The forearm strap of a powered hand is tightened with one hand: the wearer pulls its free tail through a buckle and shuts a lever. This is the buckle's body. 150 a year; sweat and knocks.

Datum: axis of the 3 mm pin that hinges it to a battery pod; x toward the strap, y away from the arm, in mm.

- Pod: two ears with 32 between them; the pin runs through both. The ears reach 3 round its axis, and the pod's underside lies 3.6 from it.
- Strap: 30 wide, 1.5 thick. It enters from +x, lies under the lever, and must leave over the hinge pin, where the tail is pulled.
- Lever: turns on 2 mm coiled spring pins (ISO 8750), pressed into it, at x 30.5, y 2.1. Its body is 31.4 wide. Shut, its teeth reach down to y -0.45 and should squeeze the strap by a third or more. Its end bar, 35.6 wide, lies at x 9.5 to 12.3 with its underside at y 2.2 and needs a rest there. Fingertips lift the bar's ends.

One milled piece of 6061-T6 keeps hinge, floor and lever pivots in line; anodising protects it from sweat. The strap presses the underside on the arm, where square edges would dig in, so its edges are rounded by 0.5 mm.

The hinge end is a knuckle of 3 mm radius, 31.7 mm wide, with 0.15 mm of play at each ear and a 3.1 mm bore.

The floor's top is at y -1.4. The teeth stand 0.95 mm above it, so the 1.5 mm strap is squeezed by 37%. The floor is 1.6 mm thick. Toward the hinge it rises at 30° and leads the strap out over the knuckle, so the tail comes away from the arm, where a hand can take it.

Side walls 1.95 mm thick stand 31.7 mm apart, clear of strap and lever, and carry the lever's pins in 2.05 mm holes. Coiled pins would grip in these: outside the lever they spring open to over 2.1 mm, and the lever would turn stiffly. Wider holes would let the teeth rise, and 0.05 mm of that already brings the squeeze down to a third. So the lever's designer is asked for solid 2 mm stainless dowels (ISO 2338, tolerance m6) of the same length, pressed into holes reamed to 1.99 mm; they turn freely in the walls. The walls' tops are at y 4.2, but from x 6 to 13.9 they drop to 2.2. These ledges stop the lever and bare its bar's ends, but the ends lie flush with the walls, and on a plain ledge a fingertip would find nothing to lift under. So each ledge has a 1.2 mm chamfer along its outer edge, which lets a fingertip's nail in under the bar; the 0.75 mm that is left still stops the lever.

The part in CadQuery (millimetres):

```python
"""Buckle frame. Origin on the left pod's pin; x toward the strap, y away from the arm. The strap runs right through, and the ramp leads it out over the knuckle."""

import math
import cadquery as cq

RAIL_R = 3
RAIL_GAP = 32
RAIL_PIN_D = 3
BUCKLE_LENGTH = 34
BUCKLE_HALF = 17.8
BUCKLE_INSIDE = RAIL_GAP / 2 - 0.15
BUCKLE_RAIL_X = 6
BUCKLE_FLOOR = -1.4
BUCKLE_TOP = 4.2
RAMP_ANGLE = 30
RAMP_FOOT = 8.4
CAM_AT = (30.5, 2.1)
LEVER_PIN_D = 2
LEVER_UNDER = 2.2
LEDGE_END = 13.9
LEDGE_CHAMFER = 1.2
EDGE_R = 0.5  # round the underside, which lies on the arm


def block(x0, x1, y0, y1, z0, z1):
    return cq.Workplane("XY").box(x1 - x0, y1 - y0, z1 - z0, centered=False).translate((x0, y0, z0))


RAMP_TOP = RAMP_FOOT - (RAIL_R - BUCKLE_FLOOR) / math.tan(math.radians(RAMP_ANGLE))

# 0.01 outside the frame, so that only its rounded lower edges cut
low, high = -RAIL_R - 0.01, BUCKLE_TOP + 1
inside, half = BUCKLE_INSIDE + 0.01, BUCKLE_HALF + 0.01
envelope = (
    block(BUCKLE_RAIL_X - 0.01, BUCKLE_LENGTH + 0.01, low, high, -half, half)
    .edges("|Y").fillet(1.5)
    .union(block(-2 * RAIL_R, BUCKLE_LENGTH / 2, low, high, -inside, inside))
    .edges("|Y")
    .filter(lambda e: abs(e.Center().x - BUCKLE_RAIL_X + 0.01) < 0.005 and abs(abs(e.Center().z) - inside) < 0.005)
    .fillet(0.2)
    .faces("<Y").edges().fillet(EDGE_R)
)

knuckle = (
    cq.Workplane("XY")
    .polyline([
        (-RAIL_R, -RAIL_R),
        (BUCKLE_LENGTH, -RAIL_R),
        (BUCKLE_LENGTH, BUCKLE_FLOOR),
        (RAMP_FOOT, BUCKLE_FLOOR),
        (RAMP_TOP, RAIL_R),
        (-RAIL_R, RAIL_R),
    ])
    .close()
    .extrude(BUCKLE_INSIDE, both=True)
    .edges("|Z and <X").fillet(RAIL_R - 0.01)
)

piece = (
    block(BUCKLE_RAIL_X, BUCKLE_LENGTH, -RAIL_R, BUCKLE_TOP, -BUCKLE_HALF, BUCKLE_HALF)
    .edges("|Y").fillet(1.5)
    .cut(block(0, BUCKLE_LENGTH, -RAIL_R, BUCKLE_TOP, -BUCKLE_INSIDE, BUCKLE_INSIDE))
    .union(knuckle)
    .cut(block(BUCKLE_RAIL_X, LEDGE_END, LEVER_UNDER, BUCKLE_TOP, -BUCKLE_HALF, BUCKLE_HALF))
)

for side in (-1, 1):  # a fingertip gets under the lever's bar here
    piece = piece.cut(
        cq.Workplane("YZ", origin=(BUCKLE_RAIL_X, 0, 0))
        .polyline([
            (LEVER_UNDER, side * (BUCKLE_HALF - LEDGE_CHAMFER)),
            (LEVER_UNDER, side * (BUCKLE_HALF + 1)),
            (LEVER_UNDER - LEDGE_CHAMFER - 1, side * (BUCKLE_HALF + 1)),
        ])
        .close()
        .extrude(LEDGE_END - BUCKLE_RAIL_X)
    )

piece = piece.intersect(envelope)
piece = piece.cut(cq.Workplane("XY").circle((RAIL_PIN_D + 0.1) / 2).extrude(BUCKLE_INSIDE, both=True))
# the lever's solid dowels turn in these
piece = piece.cut(cq.Workplane("XY").moveTo(*CAM_AT).circle((LEVER_PIN_D + 0.05) / 2).extrude(BUCKLE_HALF, both=True))

result = piece
```
